Two cable bundles run up the outside of a robot's arm and need an anchorage near the elbow. The arm offers a flat pad, 68 × 36 mm, with two M10 threads 36 mm apart; midway between them is the datum. The two cable clamps, each 92 × 46 mm, must be centred 78 mm to either side and 20 mm further up the arm. Each is held by two M8 screws 76 mm apart, which come from the front and reach 8 mm past the clamp. Allow for a 200 N tug on each bundle as the arm swings. Weld spatter falls on everything here, and the line builds 3,000 robots a year.

The clamps stand wider apart than the pad, so the job is a flat bridge with two ears. I cut it by laser from 7.94 mm S235 sheet. No bends or tools are needed, and the outline is easy to change for another cable set.

The thickness comes from the threads. The clamp screws reach 8 mm past the clamps, so the plate is tapped M8 through its full thickness, about one diameter. No loose nuts are needed behind it, where the arm leaves little room for a spanner.

Each ear is 44 mm wide, almost the clamp's own width. A 200 N tug at 60 mm from the nearer pad screw makes 12 N·m, or 26 MPa. The middle widens downwards to surround the two 11 mm pad holes. All corners have 8 mm radii, and the laser's square edges must be broken by 0.5 mm all round before painting, so that they cannot cut a cable jacket. Paint keeps off rust; spatter will scorch the paint, but does no harm to steel this thick.

The model, in build123d:

```python
"""Upper clamp plate.

The origin lies on the pad's face, midway between its threads: x runs across the arm, y down the arm, z out of the pad.
"""

import math
from typing import NamedTuple
from build123d import *

X, Y, Z = Vector(1, 0, 0), Vector(0, 1, 0), Vector(0, 0, 1)
CLEARANCE = {4: 4.5, 5: 5.5, 6: 6.6, 8: 9, 10: 11, 12: 13.5, 16: 17.5}


def facing(way, at=(0, 0, 0)):
    return Plane(origin=at, x_dir=Y if abs(way.X) > 0.5 else X, z_dir=way)


def ring(way, centre, radius, count, start=0, skip=()):
    return [(facing(way, centre).location * Rot(0, 0, start + 360 * k / count) * Pos(radius, 0)).position for k in range(count) if k not in skip]


def outline(corners):
    """A sketch through corners (x, y) or (x, y, radius)."""
    clockwise = sum(a[0] * b[1] - a[1] * b[0] for a, b in zip(corners, corners[1:] + corners[:1])) < 0
    with BuildSketch() as sketch:
        Polygon(*[c[:2] for c in (corners[::-1] if clockwise else corners)], align=None)
        for x, y, radius in (c for c in corners if len(c) > 2):
            fillet(sketch.vertices().sort_by_distance((x, y, 0))[0], radius)
    return sketch.sketch


PAD_SCREW = 18  # from the middle of a pad
CLAMP = (92, 36, 46, 38)  # across, height of a half, along the cable, screws from the middle
BRACKET_SHEET = 7.94
BEND_R, BEND_K = 12, 0.43
BEND_LENGTH = math.pi / 2 * (BEND_R + BEND_K * BRACKET_SHEET)


class Sheet(NamedTuple):
    """A blank with cut holes (x, y, d), windows, and tapped, reamed and countersunk holes. A bent one folds up by 90 degrees from x = 0."""
    thickness: float
    corners: list
    holes: list = ()
    windows: list = ()
    taps: list = ()
    bent: bool = False
    reams: list = ()
    sunk: list = ()  # x, y, d, the countersink's diameter


def clamp_taps(x, y, angle=0):
    return [(p.X, p.Y, 8) for p in ring(Z, (x, y, 0), CLAMP[3], 2, angle)]


PAD_HOLES = [(side * PAD_SCREW, 0, CLEARANCE[10]) for side in (1, -1)]
UPPER_CLAMPS = [(-78, -20), (78, -20)]
UPPER_PLATE = Sheet(BRACKET_SHEET, [(-128, -42, 8), (128, -42, 8), (128, 2, 8), (48, 2, 8), (32, 18, 8), (-32, 18, 8), (-48, 2, 8), (-128, 2, 8)], PAD_HOLES,
                    taps=[tap for at in UPPER_CLAMPS for tap in clamp_taps(*at)])
piece = UPPER_PLATE

t = piece.thickness
with BuildPart() as part:
    with BuildSketch():
        add(outline(piece.corners))
        for window in piece.windows:
            add(outline(window), mode=Mode.SUBTRACT)
        for x, y, d in (*piece.holes, *piece.taps, *piece.reams):
            with Locations((x, y)):
                Circle(d / 2, mode=Mode.SUBTRACT)
    extrude(amount=t)
    for x, y, d, mouth in piece.sunk:
        with Locations((x, y, t)):
            CounterSinkHole(d / 2, mouth / 2, counter_sink_angle=90)
    if piece.bent:
        leg = split(part.part, Plane.YZ.offset(BEND_LENGTH), Keep.TOP, mode=Mode.PRIVATE)
        hinge = Axis((0, 0, t + BEND_R), -Y)
        split(bisect_by=Plane.YZ, keep=Keep.BOTTOM)
        revolve(Pos(-BEND_LENGTH, 0) * leg.faces().sort_by(Axis.X)[0], hinge, 90)
        add((Pos(-BEND_LENGTH, 0) * leg).rotate(hinge, 90))

result = part.part
```
